- Seals the joint between the end of a gripper's arm and the cap that closes it. Heights count from the lower edge of the recess.
- Recess in the cap: 29.2 mm wide, 0.8 mm deep, lower corners R3.5, open at the top, where it ends at 26.7 mm.
- Inside the recess is the room for the jaw's tail: 19 mm wide, from 2.2 mm upward, also with R3.5 corners. The tail must not touch the gasket.
- Arm end: flat, with an opening 26 mm wide from 3.5 to 23.5 mm and 19 mm wide above that.
- Another gasket lies across the top and must join this one without a leak.
- Cap and arm have to meet metal to metal.
- Coolant outside, grease and 0.5 bar of air inside.
- 1,200 a year.

The top edge is sealed by the gasket that lies across it, so this one can be a U. Its two ends reach the recess's top at 26.7 mm, where the other gasket presses on them.

NBR stands coolant and grease. A sheet 1 mm thick in a recess of 0.8 mm is squeezed by a fifth once the metal faces meet, so the screws can't crush it. A steel-rule die blanks it in one stroke.

The outline is 0.1 mm inside the recess at its sides and bottom, and 29 mm wide. The opening is 20.6 mm wide, which keeps each limb 0.8 mm back from the jaw's room. The limbs are 4.2 mm wide, but over most of their height the arm's opening leaves only the outer 1.5 mm on metal. That is the narrow place to watch in the leak test.

The part in CadQuery (millimetres):

```python
"""Cap gasket. A U inside the cap's screws and dowels; the cover's gasket presses on its two ends"""

import cadquery as cq

ARM_Z = 29.5
DECK_Z = 58
GASKET_T, GASKET_PLAY, GASKET_INNER_W = 1, 0.1, 20.6
RECESS_DEPTH = 0.8
RECESS_R = 3.5
CAP_RECESS_W, CAP_RECESS_Z = 29.2, 30.5
RECESS_Z = DECK_Z - RECESS_DEPTH
CAP_H = DECK_Z - ARM_Z
CAP_FLOOR_Z = 32.7
CAP_ROOM_R = 3.5

room = (
    cq.Workplane("XY", origin=(0, CAP_FLOOR_Z - CAP_RECESS_Z, 0))
    .box(GASKET_INNER_W, 2 * CAP_H, GASKET_T, centered=(True, False, False))
    .edges("|Z")
    .fillet(CAP_ROOM_R)
)

gasket = (
    cq.Workplane("XY", origin=(0, GASKET_PLAY, 0))
    .box(
        CAP_RECESS_W - 2 * GASKET_PLAY,
        RECESS_Z - CAP_RECESS_Z - GASKET_PLAY,
        GASKET_T,
        centered=(True, False, False),
    )
    .edges("|Z")
    .edges("<Y")
    .fillet(RECESS_R)
    .cut(room)
)

result = gasket
```
